A flat hairspring takes up the play in a gauge movement. Its inner end needs an anchor on the pointer spindle, and that anchor is this part.

- Spindle: 3.03 mm in diameter, with pinion teeth 5 mm across the tips in front. Take the rear end of those teeth as datum.
- Spring: phosphor bronze strip, 0.15 mm thick and 0.6 mm wide, first turn 4.7 mm inside. Its mid-plane belongs 1.7 mm behind the datum.
- Neither spring nor spindle may slip at 0.4 N mm.
- The back plate lies 4.4 mm behind the datum and must not be touched.
- The part goes on from the rear, with the spring already attached.
- Build rate: 50,000 a year.

Pushing the collet home against the teeth sets the spring's position without a gauge. Its front flange is 1.4 mm thick, which puts the middle of the 0.6 mm spring at 1.7 mm.

The spring's first turn lies on a 4.7 mm seat. Behind it a thin rim is staked out to 5.5 mm, overhanging the seat by 0.4 mm, so it traps the 0.15 mm strip against the flange. No solder is needed there.

The bore is reamed to 3.0 mm for a 0.03 mm press on the spindle, with a small countersink at the front end. The collet is 2.4 mm long in all and stops 2 mm short of the back plate.

C260 brass is turned from bar, since the bore, seat and flange must run true, and it is soft enough to stake.

The model, in FreeCAD:

```python
"""Collet. Its rim is staked over the hairspring's first turn.

z = 0 is the spring's mid-plane and +z points to the front, so the rear end of the pinion's teeth lies at z = 1.7.
"""

import FreeCAD as App
import Part
from FreeCAD import Vector

TUBE_Z = 12.5
CAP_L = 16
SHAFT_D = 3
PINION_L = 2.4
STRIP = 0.8
STAKE_T = 0.4
BREAK = 0.2
COLLET_D, COLLET_FLANGE, COLLET_SEAT = 5.5, 1.4, 4.7
HAIR_W = 0.6
SECTOR_Z = TUBE_Z + CAP_L / 2 - STRIP
PINION_Z = SECTOR_Z + (STRIP - PINION_L) / 2
HAIR_Z = PINION_Z - COLLET_FLANGE - HAIR_W / 2  # the collet is pressed home against the teeth
COLLET_STEPS = -HAIR_W / 2 - STAKE_T, [(COLLET_D, STAKE_T), (COLLET_SEAT, HAIR_W), (COLLET_D, COLLET_FLANGE)]


def stepped(z, steps):
    """A round piece along z."""
    pieces = []
    for d, length in steps:
        pieces.append(Part.makeCylinder(d / 2, length, Vector(0, 0, z)))
        z += length
    return pieces[0].multiFuse(pieces[1:]).removeSplitter()


steps = COLLET_STEPS
bottom = steps[0]
top = PINION_Z - HAIR_Z

part = stepped(*steps)
part = part.cut(Part.makeCylinder(SHAFT_D / 2, top - bottom + 2, Vector(0, 0, bottom - 1)))
part = part.cut(Part.makeCone(SHAFT_D / 2, SHAFT_D / 2 + BREAK, BREAK, Vector(0, 0, top - BREAK)))

result = part
Part.show(result)
```
